- Job: holds the foot of a screen's post in the steel frame of a console, and lets the post be taken out.
- Datum: the post's vertical axis; z = 0 on top of the frame's plate.
- Plate: 4.76 mm thick, hole 38.3 mm. This part is fixed to it for good.
- Post: steel tube 25.4 mm outside, 20.2 inside. Its end stands at z = -31. An 8.2 mm cross hole runs through it along y at z = 18.
- A cover with a 39 mm hole lies from z = 7 to 10.
- Two frame ribs leave 50 mm between them below the plate.
- Four cable cores of 1.5 mm come down inside the post and must pass on.
- Load: a 150 N blow on the screen, 267 mm above the plate, twists the post by up to 78 N m.
- The post must not rattle. Tools reach it from the +y side only.
- Indoors; 60 a year.

The twist decides this part. Friction on a smooth tube is no sure hold against 78 N m, so an M8 screw passes through socket and post along y. It is threaded in the rear wall and runs into a plain 8.1 mm hole in the front one. Each wall takes 78 / 0.0318 = 2.5 kN. On 6.2 x 8 mm that is 49 MPa, and still under 100 if the screw fills only half the wall.

S235 welds to the plate, and the part is round, so it is turned from bar. A 44 mm collar, 3 mm high, sits on the plate and sets the height before welding; it stays under the cover at z = 7. The body is 38 mm, to pass both holes.

The bore is 25.6 mm and 59 mm deep. Its floor is a ledge that carries the tube's wall, with an 18 mm hole for the cores. Two M6 set screws at 40° and 140° push the post toward -y and take out the 0.2 mm of play.

The model, in build123d:

```python
"""Support socket. Here z runs from the floor: the top of the frame's plate, the brief's z = 0, lies at z = 956."""

import math
from collections import namedtuple
from build123d import *

Thread = namedtuple("Thread", "pitch core free head sink")
METRIC = {2.5: Thread(0.45, 2.05, 2.9, 4.5, 5), 3: Thread(0.5, 2.5, 3.4, 5.5, 6), 4: Thread(0.7, 3.3, 4.5, 7, 8), 5: Thread(0.8, 4.2, 5.5, 8.5, 9.5), 6: Thread(1, 5, 6.6, 10, 11), 8: Thread(1.25, 6.8, 9, 13, 14)}
DRILL_POINT = 118
LEAD_IN = 0.5
SPINE_TOP_Z = 956
SUPPORT_D = 25.4
SOCKET_D = 38
SOCKET_Z = (920, 984)
SUPPORT_X, POST_AT = 385, (494, -140)
SUPPORT_PATH = [(SUPPORT_X, 0, SOCKET_Z[0] + 5), (SUPPORT_X, 0, 1009), (*POST_AT, 1144), (*POST_AT, 1206)]
CROSS_SCREW = (8, 35)


def corners(points):
    """An outline from points; a third number chamfers that corner."""
    out = []
    for before, point, after in zip([points[-1], *points], points, [*points[1:], points[0]]):
        here = Vector(*point[:2])
        out += [tuple(here + (Vector(*other[:2]) - here).normalized() * point[2])[:2] for other in (before, after)] if len(point) > 2 else [point]
    return out


def half_section(points):
    """The sketch in the XZ plane that a turned shape is revolved from: points are (radius, z)."""
    with BuildSketch(Plane.XZ, mode=Mode.PRIVATE) as sketch:
        with BuildLine():
            Polyline(*corners(points), close=True)
        make_face()
    return sketch.sketch


def turned(points):
    return Solid.revolve(Face(Wire.make_polygon([(r, 0, z) for r, z in corners(points)])), 360, Axis.Z)


def spokes(r, z, angles):
    """Places on a cylinder, each with its +z pointing outward."""
    return [Rot(0, 0, angle) * Pos(r, 0, z) * Rot(0, 90, 0) for angle in angles]


Holes = namedtuple("Holes", "places kind d depth through sink cone fine", defaults=(False, None, None, None))


def tapped(places, m, depth, through=False):
    return Holes(places, "tapped", m, depth, through)


def pilot_drill(h):
    """Diameter and full depth of the drill that starts these holes."""
    if h.fine:
        return h.d - h.fine, h.depth + 2 * h.fine
    if h.kind == "tapped":
        return METRIC[h.d].core, h.depth + 2 * METRIC[h.d].pitch
    return (round(h.d - 0.2, 1), h.depth + 0.8) if h.kind == "reamed" else (h.d, h.depth)


def drill(*sets):
    """Cuts sets of holes out of the part that is being built."""
    tools = []
    for h in sets:
        r, (d, depth) = h.d / 2, pilot_drill(h)
        if h.sink:
            mouth = [(h.sink[0] / 2, 0.5), (h.sink[0] / 2, -h.sink[1]), (r, -h.sink[1])]
        else:
            mouth = [(h.cone / 2 + 0.5, 0.5), (r, r - h.cone / 2)] if h.cone else [(r, 0.5)]
        if h.through:
            floor = [(r, -h.depth - 0.5), (0, -h.depth - 0.5)]
        else:
            floor = [(r, -h.depth), *([(d / 2, -h.depth), (d / 2, -depth)] if d < h.d else []), (0, -depth - d / 2 / math.tan(math.radians(DRILL_POINT / 2)))]
        tool = turned([(0, 0.5), *mouth, *floor])
        tools += [tool.moved(place) for place in h.places]
    add(tools, mode=Mode.SUBTRACT)


def socket_screw_places(r):
    return spokes(r, SOCKET_Z[1] - 8, (40, 140))


def support_socket_outline():
    r, bore, (low, high) = SOCKET_D / 2, SUPPORT_D / 2 + 0.1, SOCKET_Z
    return [(9, low), (r, low, 1), (r, SPINE_TOP_Z), (r + 3, SPINE_TOP_Z), (r + 3, SPINE_TOP_Z + 3), (r, SPINE_TOP_Z + 3), (r, high, LEAD_IN), (bore, high, 1), (bore, SUPPORT_PATH[0][2]), (9, SUPPORT_PATH[0][2])]


def cross_screw_places(r):
    """Its thread is at the rear, and its tip at the front."""
    return spokes(r, SOCKET_Z[1] - 10, (90, 270))


def support_socket_holes():
    rear, front = cross_screw_places(SOCKET_D / 2)
    return [tapped(socket_screw_places(SOCKET_D / 2), 6, 7, True), tapped([rear], CROSS_SCREW[0], 7.5, True), Holes([front], "drilled", CROSS_SCREW[0] + 0.1, 7.5, True)]


with BuildPart() as socket:
    revolve(half_section(support_socket_outline()), Axis.Z)
    drill(*support_socket_holes())

result = socket.part
```
